Cables pass through the middle of a robot's hollow reducer, whose input shaft spins fast around them. This part keeps them off that shaft, closes the reducer's output bore against grease, and gives a shaft seal its running surface. From the output face, the bore is 78 mm wide and 8 deep, and then steps in to 76. The input shaft's bore is 58 mm, from 30 to 84 mm. A 56 x 72 x 8 seal sits at 88 to 96, with its lip at about 89 to 90.5, and is pushed over the part's end at assembly. Nothing may pass 99 mm. Two cable bundles of 19 and 16 mm lie side by side within. The part turns with the output, at up to 200 deg/s against the seal; 80 a year, half of them on an axis without cables.

A tube with a head does all three jobs. The head is 77.98 mm wide and 8 long, fills the output's bore and rests on its 1 mm step, where retaining compound holds and seals it. The stem is 56 mm, as the seal demands, and clears the spinning shaft by 1 mm all round. A 50 mm bore leaves a 3 mm wall and takes both bundles.

I turn it from hollow bar in C45, which can be hardened and ground where the lip runs. The stem ends at 98 mm. Its last 6 mm taper from 56 to 52, so that the seal slides on without turning its lip over. The taper starts at 92, and the lip therefore still runs on the full diameter. The bore's ends are broken 0.3 mm to spare the cables.

The part in CadQuery (millimetres):

```python
"""Main cable sleeve."""

import cadquery as cq

SLIP = 0.02
ROOF = 88
SLEEVE, HEAD, WAY = 56, 78, 50
SEAL = (72, 8)
LEAD = (2, 6)
SLEEVE_SEAT = 8

# A sleeve is bonded into its reducer's output with retaining compound, and keeps the cables off the fast input shaft.
# Where a seal runs on it, it is hardened and ground, and its end has the lead-in of DIN 3760. On the main axes its head closes the carrier's bore.
seat, length = HEAD - SLIP, ROOF + SEAL[1] + 2
edge = 0.3
depth, lead_length = LEAD

# Half section, as (radius, height), with a lead-in at each end
section = [
    (seat / 2 - edge, 0),
    (seat / 2, edge),
    (seat / 2, SLEEVE_SEAT),
    (SLEEVE / 2, SLEEVE_SEAT),
    (SLEEVE / 2, length - lead_length),
    (SLEEVE / 2 - depth, length),
    (WAY / 2 + edge, length),
    (WAY / 2, length - edge),
    (WAY / 2, edge),
    (WAY / 2 + edge, 0),
]

sleeve = cq.Workplane("XZ").polyline(section).close().revolve(360, (0, 0), (0, 1))

result = sleeve
```
